A drone's spray lance folds in the middle, and this is the fixed half of the joint. Datum: the lance's axis where it crosses the joint plane.

- The fixed lance tube is carbon, 16 mm outside, and ends 5 mm short of the plane. Its leads, 6.4 mm as a bundle, run on through the joint in a 9 mm rubber sleeve.
- The moving half has lugs below the axis, so this one's lie above it. It swings 174° to the right about a vertical 5 mm shoulder screw, 16.5 right of the axis, and must stop there.
- The screw's shoulder is 10 long and also holds a spring pack, 2.7 high when pressed, on top of this part. The pack pushes with 540 N.
- A vertical M5 thumb screw, 16.5 left, locks the joint open.

The outer lance weighs on the joint with about 1 N m, three times that in a hard landing. Wet, 0 to 45 °C; 120 a year.

The spring pack presses all the time, so plastic would creep and the brake would fade. I mill the part from 6061.

The body is a 20 mm square with 2.5 mm chamfers, 28 long. A 16.2 bore, 23 deep, takes the tube with 0.1 mm of glue all round and leaves 1.9 mm of wall at the flats. The last 5 mm is a wall with a 9 mm hole for the rubber sleeve, and it also stops the tube.

Two lugs stand out in the upper half only, so that they lie flat on the other half's. They are 7.3 thick, because the 10 mm shoulder less the 2.7 spring leaves exactly that. Each is rounded to 6.3 round its hole: 5.0 for the shoulder, 5.2 to let the thumb screw pass.

Beside the pivot the lug's edge forms a heel that meets the moving half at 174°. Small round reliefs clear the corners where lugs meet the body.

The part in build123d (millimetres):

```python
"""Inner fold half."""

from functools import cache
from math import cos, radians, sin, tan
from build123d import *

ADD, CUT, KEEP = Mode.ADD, Mode.SUBTRACT, Mode.INTERSECT
UP = (0, 0, 1)
FORE = (0, 1, 0)
AFT = (0, -1, 0)
SIDES = (1, -1)


def mirrored(*points):
    return [(side * p[0], *p[1:]) for p in points for side in SIDES]


def polar(r, angle, at=(0, 0)):
    return at[0] + r * cos(radians(angle)), at[1] + r * sin(radians(angle))


def level(points, z):
    return [(p[0], p[1], z) for p in points]


BOND_GAP = 0.1
GIMBAL_PIN_D = 5
LANCE_D = 16
FOLD_HALF, FOLD_LENGTH, FOLD_LUG_X, FOLD_LUG_R, FOLD_LUG_T, FOLD_STOP, LANCE_FOLD = 10, 28, 16.5, 6.3, 7.3, 5, 174


def outline(points, plane=Plane.XY):
    """A face through corners (u, v) or (u, v, radius)."""
    corners, runs = [Vector(*p[:2]) for p in points], []
    for k, corner in enumerate(corners):
        r = points[k][2] if len(points[k]) > 2 else 0
        a, b = (corners[k - 1] - corner).normalized(), (corners[(k + 1) % len(corners)] - corner).normalized()
        half = radians(a.get_angle(b)) / 2
        runs.append([corner + a * (r / tan(half)), corner + (a + b).normalized() * (r / sin(half) - r), corner + b * (r / tan(half))] if r else [corner])
    edges = []
    for run, following in zip(runs, runs[1:] + runs[:1]):
        if len(run) == 3:
            edges.append(Edge.make_three_point_arc(*run))
        if (following[0] - run[-1]).length > 1e-5:
            edges.append(Edge.make_line(run[-1], following[0]))
    return plane * Face(Wire(edges))


def both_sides(half):
    return half + [(-p[0], *p[1:]) for p in reversed(half)]


def rectangle(us, vs, r=0):
    return [(us[0], vs[0], r), (us[1], vs[0], r), (us[1], vs[1], r), (us[0], vs[1], r)]


def span(half, middle=0):
    return middle - half, middle + half


def slab(points, between, along="z", mode=ADD):
    """Extrudes an outline: (x, y) along z, (y, z) along x, or (x, z) along y."""
    low, high = sorted(between)
    plane = {"z": Plane.XY.offset(low), "x": Plane.YZ.offset(low), "y": Plane.XZ.offset(-high)}[along]
    return extrude(outline(points, plane), high - low, dir=plane.z_dir, mode=mode)


def block(xs, ys, zs, r=0, mode=ADD):
    return slab(rectangle(xs, ys, r), zs, mode=mode)


def posts(points, way, d, length, mode=ADD):
    add([Solid.make_cylinder(d / 2, length, Plane(p, z_dir=way)) for p in points], mode=mode)


def holes(points, way, d, depth):
    posts(points, way, d, depth, CUT)


FOLD_PIN = (FOLD_LUG_X, 0)
FOLD_LATCH = (-FOLD_LUG_X, 0)
FOLD_WAY_D = 9
FOLD_CHAMFER = 2.5
FOLD_RELIEF_D = 4.2
THUMB_HOLE_D = 5.2


def fold_half():
    """A socket for one length of the lance, with two lugs in its upper half; the other half lies upside down."""
    block(span(FOLD_HALF), (-FOLD_LENGTH, 0), span(FOLD_HALF))
    slab(both_sides([(FOLD_HALF - FOLD_CHAMFER, FOLD_HALF), (FOLD_HALF, FOLD_HALF - FOLD_CHAMFER), (FOLD_HALF, FOLD_CHAMFER - FOLD_HALF), (FOLD_HALF - FOLD_CHAMFER, -FOLD_HALF)]), span(40), "y", KEEP)
    heel = polar(8, -90 + 180 - LANCE_FOLD, polar(FOLD_LUG_X - FOLD_HALF, 180 - LANCE_FOLD, FOLD_PIN))
    near, far, r = FOLD_LUG_X - FOLD_LUG_R, FOLD_LUG_X + FOLD_LUG_R, FOLD_LUG_R
    slab([(near, 0), (near, r, r), (far, r, r), (far, -2), heel, (FOLD_HALF, -18), (0, -18), (0, 0)], (0, FOLD_LUG_T))
    slab([(-near, 0), (-near, r, r), (-far, r, r), (-far, -7, 6), (-FOLD_HALF, -18), (0, -18), (0, 0)], (0, FOLD_LUG_T))
    holes(mirrored((near - FOLD_RELIEF_D / 3, FOLD_RELIEF_D / 3, 0)), UP, FOLD_RELIEF_D, FOLD_HALF)
    holes([(0, -FOLD_LENGTH, 0)], FORE, LANCE_D + 2 * BOND_GAP, FOLD_LENGTH - FOLD_STOP)
    holes([(0, 0, 0)], AFT, FOLD_WAY_D, FOLD_STOP)


@cache
def make_inner_fold_half():
    with BuildPart() as half:
        fold_half()
        holes(level([FOLD_PIN], 0), UP, GIMBAL_PIN_D, FOLD_LUG_T)
        holes(level([FOLD_LATCH], 0), UP, THUMB_HOLE_D, FOLD_LUG_T)
    return half.part


result = make_inner_fold_half()
```
